A robot's cable harness rises through a fixed steel tube in the swivel joint and twists there by up to 170° either way, two shifts a day. We need a lining that keeps its braided sleeve from rubbing on steel or on any edge, at both ends. Take the underside of the tube's flange as datum: the tube runs up 132 mm with a 40 mm bore, chamfered 3 mm at the foot, and its flange is 80 mm across, with four M5 clearance holes on a 67 mm circle. The screws come from below and can hold the lining too. At least 30 mm of bore must stay free for the harness. The joint is dry inside; 1,500 are needed a year.

The harness slides and twists, so the lining should be slippery and have no edge. Acetal does this without grease, and at 1,500 a year a one-piece moulding is worth its tool.

The sleeve is 138 mm long with a 2 mm wall. It passes the flange face by 136 mm, so its lip stands 4 mm clear of the tube's top and the harness never touches steel there. The long core needs draft: the radius falls by 1.4 mm from foot to top, inside and out. The outside goes from 39.8 to 37 mm, which also makes it easy to push in, and the bore from 35.8 to 33 mm, above the 30 asked.

At the foot, where the harness spreads into its coil, the mouth has a 5 mm radius. The outer corner has 3 mm, so the wall stays even at 2 mm. A 6 mm mouth would need a 4 mm corner, which fouls the lower edge of the tube's 3 mm chamfer by about 0.1 mm, and the flange couldn't lie flat. That edge is 23 mm from the axis; the 3 mm corner runs out into the flange at 22.9 mm and clears it. A flange 79 mm across and 2 mm thick lies under the tube's flange and shares its four screws through 5.5 mm holes.

The part in FreeCAD (millimetres):

```python
"""Harness guide, foot down. z = 0 is the underside of its own flange, 2 mm below the underside of the tube's flange."""

import math
import FreeCAD as App
import Part
from FreeCAD import Vector

Z, ORIGIN = Vector(0, 0, 1), Vector(0, 0, 0)
CLEAR = {3: 3.4, 4: 4.5, 5: 5.5, 6: 6.6, 8: 9, 10: 11, 12: 13.5}
DECK_TOP = 78
TUBE_BORE = 40
TUBE_FLANGE = 80
TUBE_FOOT = 5
TUBE_BOLTS = {"d": 67, "count": 4, "m": 5, "start": 45}
TURRET_FLOOR = 197


def polar(r, angle, z=0):
    return Vector(r * math.cos(math.radians(angle)), r * math.sin(math.radians(angle)), z)


def circle(bolts, z=0):
    return [polar(bolts["d"] / 2, bolts["start"] + 360 * k / bolts["count"], z) for k in range(bolts["count"])]


def outline(points):
    """The face inside corners (x, z) or (x, z, radius)."""
    corners = []
    for before, p, after in zip(points[-1:] + points[:-1], points, points[1:] + points[:1]):
        here, r = Vector(p[0], 0, p[1]), p[2] if len(p) > 2 else 0
        u = (Vector(before[0], 0, before[1]) - here).normalize()
        v = (Vector(after[0], 0, after[1]) - here).normalize()
        half = u.getAngle(v) / 2
        corners.append([here + u * (r / math.tan(half)), here + (u + v).normalize() * (r / math.sin(half) - r),
                        here + v * (r / math.tan(half))] if r else [here])
    edges = []
    for a, b in zip(corners, corners[1:] + corners[:1]):
        if len(a) == 3:
            edges.append(Part.Arc(*a).toShape())
        edges.append(Part.LineSegment(a[-1], b[0]).toShape())
    return Part.Face(Part.Wire(edges))


def spun(points):
    """A round body from corners (radius, z) or (radius, z, fillet)."""
    return outline(points).revolve(ORIGIN, Z, 360)


TUBE_LENGTH = TURRET_FLOOR + 8 - DECK_TOP
GUIDE_WALL, GUIDE_MOUTH, GUIDE_TAPER = 2, 5, 1.4  # with a wider mouth the outer corner fouls the tube's chamfer; the taper is its draft
GUIDE_R, GUIDE_TOP = TUBE_BORE / 2 - 0.1, GUIDE_WALL + TUBE_FOOT + TUBE_LENGTH + 4

rim, top = TUBE_FLANGE / 2 - 0.5, GUIDE_R - GUIDE_TAPER
part = spun([(GUIDE_R - GUIDE_WALL, 0, GUIDE_MOUTH), (rim, 0), (rim, GUIDE_WALL), (GUIDE_R, GUIDE_WALL, GUIDE_MOUTH - GUIDE_WALL),
             (top, GUIDE_TOP, 0.5), (top - GUIDE_WALL, GUIDE_TOP, 1.2)])
for at in circle(TUBE_BOLTS, -0.1):
    part = part.cut(Part.makeCylinder(CLEAR[TUBE_BOLTS["m"]] / 2, GUIDE_WALL + 0.2, at))

result = part
Part.show(result)
```
